Grinding dust and spatter must be kept out of the tilt bearings of a welding positioner. A cap covers the outer end of each one and turns with the trunnion. Distances are from the trunnion's end face.

- Trunnion: 30 mm diameter, with an M8 thread in its end.
- Fixed bearing boss: its flat face lies 0.6 mm behind the trunnion's end and is 67 mm across. Four M5 threaded holes on a 54 mm circle are open in it and need covering too.
- Motion: 108° of turn. The trunnion can also shift 0.4 mm along its axis, and the cap must still not rub.
- No load beyond knocks.
- Free space outward: 25 mm.
- Quantity: 2,000 a year.

The cap only has to hide a bearing and four holes, so a flat disc is enough. It is laser cut from 3 mm S235, which needs no tool at 2,000 a year, and powder coated.

The open M5 holes reach out to 54 + 5 = 59 mm across. A 62 mm disc laps them by 1.5 mm all round and stays within the boss's 67 mm face.

The disc is clamped to the trunnion's end by one M8 screw through a central 9 mm hole, so it turns with the head. It stands 0.6 mm off the boss. When the head has shifted its full 0.4 mm, 0.2 mm is left, so the cap does not scrape. That narrow gap, more than 15 mm long from the trunnion to the cap's edge, keeps out spatter and most dust without a rubbing seal.

CAD program (FreeCAD, mm):

```python
"""Pivot cap."""

import FreeCAD as App
import Part
from FreeCAD import Vector

CLEAR = {3: 3.4, 4: 4.5, 5: 5.5, 6: 6.6, 8: 9, 10: 11}
CAP_D = 62
CAP_T = 3

bore = CLEAR[8]
outside = CAP_D
length = CAP_T

ring = Part.makeCylinder(outside / 2, length)
ring = ring.cut(Part.makeCylinder(bore / 2, length))

result = ring
Part.show(result)
```
